This part closes the lower end of a pipette's ABS handle and holds the cylinder. One microlitre is 0.08 mm of piston travel, so the cylinder must not shift.

Heights are from the closure's underside:
- The cylinder screws in from below, M12 x 1.5 and 9 mm long, with its shoulder at 0. A 6.2 mm spring passes up the axis.
- The handle's room is 18.8 mm wide, reaches 11.2 mm ahead of the axis and narrows upward by 0.55° a side. Its front is an arc that starts 4 mm ahead of the axis; from 4 mm behind the axis its sides close in evenly, to 10.2 mm apart at 16.8 mm.
- Four ribs, 5.5 mm ahead of the axis and 12.4 mm behind it, end in seats of 0.8 x 1.3 mm at 24.9 mm. The counter rests on the closure at the same height.
- Both side walls have a pocket at least 5 mm wide and 0.8 mm deep, from 21.6 to 24.5 mm.
- The ejector needs everything from 13.6 mm behind the axis.

Tips push up with 30 N; ejection and spring pull down with 33 N. It is fitted from below. Yearly need: 100,000.

Play is the enemy here, so the closure is located separately in each direction. It is injection moulded in PA6-GF30, which is stiff and strong enough for the thread and for the catches; the thread's core unscrews.

Two cross ribs and one lengthwise rib, 1.8 mm thick at the foot, give five ends that are each 0.04 mm tight in the handle. They follow its 0.55° taper, so they tighten only near the end of the push. The 2 mm bottom plate stays 0.1 mm clear.

The cross ribs meet the four seats: 30 / (4 x 0.8 x 1.3 mm²) = 7 MPa. Two opposed catches, 4.4 mm wide, hook 0.7 mm into the pockets: 33 / (2 x 4.4 x 0.7 mm²) = 5.4 MPa. Their arms bend 0.7 mm over 11.3 mm, about 1.2% strain at the 1.5 mm root.

Above the thread the bore is at least 9.1 mm, clear of the spring. The rear edge stops at 13.3 mm for the ejector.

The part in FreeCAD (millimetres):

```python
"""Bottom closure. Carries the thread of the cylinder, here called the cone. Five rib ends are pressed into the handle until four of them meet its seats, and two opposed catches lock them there.

The closure's underside is at z = 2.1, so heights here are 2.1 mm more than the brief's; x points to the rear.
"""

import FreeCAD as App
import Part
from FreeCAD import Vector
from math import hypot, radians, sqrt, tan

DRAFT = 0.55
FIT = 0.1
MARGIN = 0.3
EDGE = 0.5
FLAT_X = 4
ROOM_HALF_W, ROOM_FRONT, ROOM_REAR, ROOM_REAR_HALF_W = 9.4, 11.2, 16.8, 5.1
ROOM_R = (ROOM_HALF_W**2 + (ROOM_FRONT - FLAT_X)**2) / (2 * (ROOM_FRONT - FLAT_X))  # the round front
ROOM_X = ROOM_R - ROOM_FRONT  # and its centre
SEAT_X = (-5.5, 12.4)
CATCH_W, CATCH_Z, CATCH_H, CATCH_BARB, CATCH_T = 4.4, 23.7, 2.8, 0.7, 1.5  # the barbs' width, underside, height and reach, and the arms' thickness at the root
CONE_THREAD = 12
CONE_THREAD_L = 9
CLOSURE_REAR, CLOSURE_WALL, CLOSURE_BORE, CLOSURE_PRESS = 13.3, 1.8, 9.4, 0.04  # the last at each rib's end
FLANGE, FLANGE_T = -0.3, 2.4
BASE = 27
CLOSURE = FLANGE + FLANGE_T
CONE_TOP = CLOSURE + CONE_THREAD_L
AXIS = Vector(0, 0, 1)


def lean(height):
    """What a drafted wall moves over this height."""
    return height * tan(radians(DRAFT))


def outline(*points):
    """A closed polygon."""
    return Part.makePolygon([*points, points[0]])


def turned(*points):
    """A round piece from its half section."""
    face = Part.Face(outline(*(Vector(x, 0, z) for x, z in points)))
    return face.revolve(Vector(0, 0, 0), AXIS, 360)


def both_sides(z, *points):
    """The corners, at height z, of an outline that is symmetric about the x axis."""
    return [*(Vector(x, -y, z) for x, y in points), *(Vector(x, y, z) for x, y in reversed(points))]


def slant(x, inset):
    """Half the room's width at x, where it narrows to the rear."""
    run, drop = ROOM_REAR - FLAT_X, ROOM_HALF_W - ROOM_REAR_HALF_W
    return ROOM_HALF_W - (x - FLAT_X) * drop / run - inset * hypot(run, drop) / run


def room(z, play):
    """The handle's inside at height z, less the play of what fits in it, as far as the closure's rear."""
    inset = lean(z) + play
    half = ROOM_HALF_W - inset
    run, drop = ROOM_REAR - FLAT_X, ROOM_HALF_W - ROOM_REAR_HALF_W
    front = ROOM_X - sqrt((ROOM_R - inset)**2 - half**2)
    rear = FLAT_X - inset * (hypot(run, drop) - run) / drop
    arc = Part.Arc(Vector(front, half, 0), Vector(inset - ROOM_FRONT, 0, 0), Vector(front, -half, 0))
    sides = Part.makePolygon(both_sides(0, (front, half), (rear, half), (CLOSURE_REAR, slant(CLOSURE_REAR, inset))))
    return Part.Face(Part.Wire([arc.toShape(), *sides.Edges]))


def rib(x0, x1):
    """A drafted rib along the x axis."""
    low, high = CLOSURE_WALL / 2, CLOSURE_WALL / 2 - lean(BASE - CLOSURE)
    section = outline(Vector(x0, -low, CLOSURE), Vector(x0, low, CLOSURE), Vector(x0, high, BASE), Vector(x0, -high, BASE))
    return Part.Face(section).extrude(Vector(x1 - x0, 0, 0))


def block(width, depth, z0, z1, y=0):
    """A drafted block, of this size at its foot."""
    wires = []
    for z in (z0, z1):
        u, v = width / 2 - lean(z - z0), depth / 2 - lean(z - z0)
        wires.append(outline(Vector(-u, y - v, z), Vector(u, y - v, z), Vector(u, y + v, z), Vector(-u, y + v, z)))
    return Part.makeLoft(wires, True, True)


r, bore, wall, root = CONE_THREAD / 2, CLOSURE_BORE / 2, CLOSURE_WALL, CONE_TOP + 1.3
face = ROOM_HALF_W - lean(CATCH_Z)
height = BASE - CLOSURE

plate = room(CLOSURE + 2, FIT).extrude(Vector(0, 0, 2)).translated(Vector(0, 0, CLOSURE))

# the ribs that end at the round front
front = Part.makeCone(ROOM_R - lean(CLOSURE) + CLOSURE_PRESS, ROOM_R - lean(BASE) + CLOSURE_PRESS, height, Vector(ROOM_X, 0, CLOSURE))
cross = rib(-20, 20).rotated(Vector(0, 0, 0), AXIS, 90).translated(Vector(SEAT_X[0], 0, 0))
parts = [rib(-20, 0).fuse(cross).common(front), rib(0, SEAT_X[1])]

# the rear rib, between the slanting walls
wires = []
for z in (CLOSURE, BASE):
    half = wall / 2 - lean(z - CLOSURE)
    inset = lean(z) - CLOSURE_PRESS
    wires.append(outline(*both_sides(z, *((x, slant(x, inset)) for x in (SEAT_X[1] - half, SEAT_X[1] + half)))))
parts.append(Part.makeLoft(wires, True, True))

# the inner corners between the ribs, rounder towards the top
for x in SEAT_X:
    corner = Part.makeBox(wall / 2, wall, height - 1, Vector(x - wall / 2, -wall / 2, CLOSURE + 1))
    for y in (-wall / 2, wall / 2):
        corner = corner.cut(Part.makeCone(lean(height), 0, height, Vector(x - wall / 2, y, BASE), Vector(0, 0, -1)))
    parts.append(corner)

parts.append(turned((0, CLOSURE), (r + wall + FIT, CLOSURE), (r + wall, root), (bore + wall, root + r - bore), (bore + wall - lean(BASE - root), BASE), (0, BASE)))

# the catches' roots
parts.append(block(CATCH_W + 0.8, 2 * (ROOM_HALF_W - lean(CLOSURE + 2) - FIT), CLOSURE + 2, root))
for side in (1, -1):
    y = side * (ROOM_HALF_W - lean(root) - FIT - CATCH_T / 2)
    parts.append(block(CATCH_W + 0.8 - 2 * lean(root - CLOSURE - 2), CATCH_T, root, CATCH_Z + CATCH_H, y))
    barb = [(face - MARGIN, CATCH_Z), (face + CATCH_BARB, CATCH_Z), (face + CATCH_BARB, CATCH_Z + EDGE), (face - MARGIN, CATCH_Z + CATCH_H)]
    section = Part.Face(outline(*(Vector(-CATCH_W / 2, side * y, z) for y, z in barb)))
    parts.append(section.extrude(Vector(CATCH_W, 0, 0)))

closure = plate.multiFuse(parts).removeSplitter()
closure = closure.cut(turned((0, CLOSURE), (r, CLOSURE), (r, CONE_TOP + EDGE), (bore, CONE_TOP + EDGE + r - bore), (bore - lean(BASE - root), BASE), (0, BASE)))

result = closure.removeSplitter()
Part.show(result)
```
